The duct surrounds a 76 mm propeller under a survey boat, holds its motor, and passes up to 58 N of thrust to the hull, in fresh and salt water; 120 a year. Measured aft from a plane 1 ahead of the propeller's 40 mm hub, the blades lie between 8 and 26 and the hub ends at 32, with two screw heads 1.7 high at radius 10.5; the motor's base comes in from ahead on four arms at right angles, whose 8 mm wide ends reach radius 43.4, lie from -4 to 7, and have a screw hole at 0. A flat mounting plate lies 50 above the axis, with M3 screws on a 19 mm square centred at 20, a guard leaves 50.5 to each side and 53.5 below, and the motor's 6 mm lead passes outside, midway between the upper arm and a side arm, and must be held there.

Ring, tail cone, vanes and pad in one piece suit sintered PA12, printed with the axis upright for a round bore.

The ring narrows from a mouth of 89 to a throat of 77.5, which leaves 0.75 at the blade tips. Its outside of 97 clears the guard by 2. Behind the hub, after a gap of 1, a hollow tail cone on four vanes carries on the hub's line and covers the screw heads.

The arms slide into recesses open to the front, 0.2 wider on each side, which end at 7 as a stop. Screw heads sink to radius 46.

The pad has four holes for M3 inserts. Thrust acts 50 below it: 58 x 50 = 2,900 N mm, over 19 and two screws, is 76 N each. A slotted lug at the lip takes a tie for the lead.

The part in OpenSCAD (millimetres):

```openscad
// Duct.

$fn = 144;
EPS = 0.01;

M3_CLEAR = 3.4;
PAD_H = 50;
HUB_R = 20;
DUCT_R = 48.5;
DUCT_BORE = 38.75;
DUCT_Z = [-6, 46];
DUCT_LIP_R = 1.4;
DUCT_THROAT_R = 12;
// Each corner is [radius, z, fillet]
DUCT_SECTION = [
    [44.5, DUCT_Z[0], DUCT_LIP_R],
    [DUCT_R, DUCT_Z[0], DUCT_LIP_R],
    [DUCT_R, 8, 0],
    [46, 15, 0],
    [46, DUCT_Z[1], DUCT_LIP_R],
    [43, DUCT_Z[1], DUCT_LIP_R],
    [DUCT_BORE, 35, DUCT_THROAT_R],
    [DUCT_BORE, 3, DUCT_THROAT_R]
];
TAIL_Z = [33, 73];
TAIL_HOLLOW = [[0, -EPS], [16.5, -EPS], [16.5, 0], [14, 14], [5, 28], [0, 28]];
VANE = [3.2, 10];
VANE_Z = 38.5;
VANE_REACH = 44.5;
PAD = [30, 39];
PAD_CORNER_R = 6;
PAD_MIDDLE = 16.5;
PAD_DEPTH = 7.5;
PAD_Z = 20;
PAD_PITCH = 19;
M3_INSERT_D = 4;
M3_INSERT_DEPTH = 6.5;
M3_HEAD = 6.2;
PRINT_PLAY = 0.2;
ARM_END = 43.4;
ARM_Z = 1.5;
ARM_BLOCK = [11, 8, 8];  // length, width, depth
ARM_SEAT = 46;
LEAD_ANGLE = 45;
LUG_TOP = 53;
LUG_Z = 2;
LUG_L = 12;
LUG_ROOT = 46;
TRAY_T = 3;
TIE_SLOT = [3, 6];
JACKET_D = 6;

function xy(p) = [p[0], p[1]];
function unit(v) = v / norm(v);

// The points of a corner at b, between a and c, rounded to radius r.
function corner(a, b, c, r, steps = 8) =
    r == 0 ? [b] :
    let (
        u = unit(a - b),
        v = unit(c - b),
        half = acos(u * v) / 2,
        centre = b + unit(u + v) * r / sin(half),
        start = b + u * r / tan(half) - centre,
        from = atan2(start[1], start[0]),
        sweep = sign(cross(b - a, c - b)) * (180 - 2 * half)
    )
    [for (i = [0:steps])
        let (t = from + sweep * i / steps)
        centre + r * [cos(t), sin(t)]];

// An outline of [x, y, fillet] with its corners rounded.
function filleted(outline) =
    let (n = len(outline))
    [for (i = [0:n - 1])
        each corner(xy(outline[(i + n - 1) % n]), xy(outline[i]),
                    xy(outline[(i + 1) % n]), outline[i][2])];

function bezier(a, b, c, d, steps = 32) =
    [for (i = [0:steps])
        let (t = i / steps, s = 1 - t)
        s * s * s * a + 3 * s * s * t * b + 3 * s * t * t * c + t * t * t * d];

// The solid of an outline of [radius, z] about Z.
module turned(outline) {
    rotate_extrude() polygon(outline);
}

// A thruster's nose or tail, from the hub's radius at z = base to a round point at z = tip.
module ogive(base, tip) {
    turned(concat(
        bezier([HUB_R, base], [HUB_R, base + 0.55 * (tip - base)], [0.25 * HUB_R, tip], [0, tip]),
        [[0, base]]
    ));
}

module pad() {
    translate([0, PAD_H, PAD_MIDDLE])
        rotate([90, 0, 0])
            linear_extrude(PAD_DEPTH)
                offset(r = PAD_CORNER_R)
                    square(PAD - 2 * [PAD_CORNER_R, PAD_CORNER_R], center = true);
}

module vanes() {
    for (angle = [45, 135])
        rotate(angle)
            translate([0, 0, VANE_Z])
                rotate([90, 0, 90])
                    linear_extrude(2 * VANE_REACH, center = true)
                        scale(VANE) circle(d = 1);
}

module lug() {
    rotate(LEAD_ANGLE - 90)
        translate([-JACKET_D / 2, LUG_ROOT, LUG_Z - LUG_L / 2])
            cube([JACKET_D, LUG_TOP - LUG_ROOT, LUG_L]);
}

module tie_slot() {
    rotate(LEAD_ANGLE - 90)
        translate([-JACKET_D / 2 - EPS, DUCT_R, LUG_Z - TIE_SLOT[1] / 2])
            cube([JACKET_D + 2 * EPS, LUG_TOP - TRAY_T - DUCT_R, TIE_SLOT[1]]);
}

// An arm's recess and its screw hole, along +x.
module arm_recess() {
    length = ARM_BLOCK[0];
    width = ARM_BLOCK[1] + 2 * PRINT_PLAY;
    depth = ARM_BLOCK[2];
    translate([ARM_END + PRINT_PLAY - depth, -width / 2, ARM_Z + length / 2 - 2 * length])
        cube([depth, width, 2 * length]);
    rotate([0, 90, 0]) {
        translate([0, 0, PAD_H - depth])
            cylinder(d = M3_CLEAR, h = depth);
        translate([0, 0, ARM_SEAT])
            cylinder(d = M3_HEAD, h = PAD_H - ARM_SEAT + 1);
    }
}

module pad_holes() {
    for (x = [-1, 1], z = [-1, 1])
        translate([x * PAD_PITCH / 2, PAD_H + EPS, PAD_Z + z * PAD_PITCH / 2])
            rotate([90, 0, 0])
                cylinder(d = M3_INSERT_D, h = M3_INSERT_DEPTH + EPS);
}

difference() {
    union() {
        turned(filleted(DUCT_SECTION));
        pad();
        // The tail cone hangs on four vanes, and its hollow clears the propeller's screws
        ogive(TAIL_Z[0], TAIL_Z[1]);
        vanes();
        // The lead is tied down on a lug at the lip
        lug();
    }
    translate([0, 0, TAIL_Z[0]]) turned(TAIL_HOLLOW);
    tie_slot();
    // The arms slide into their recesses from the front
    for (a = [0, 90, 180, 270])
        rotate(a) arm_recess();
    pad_holes();
}
```
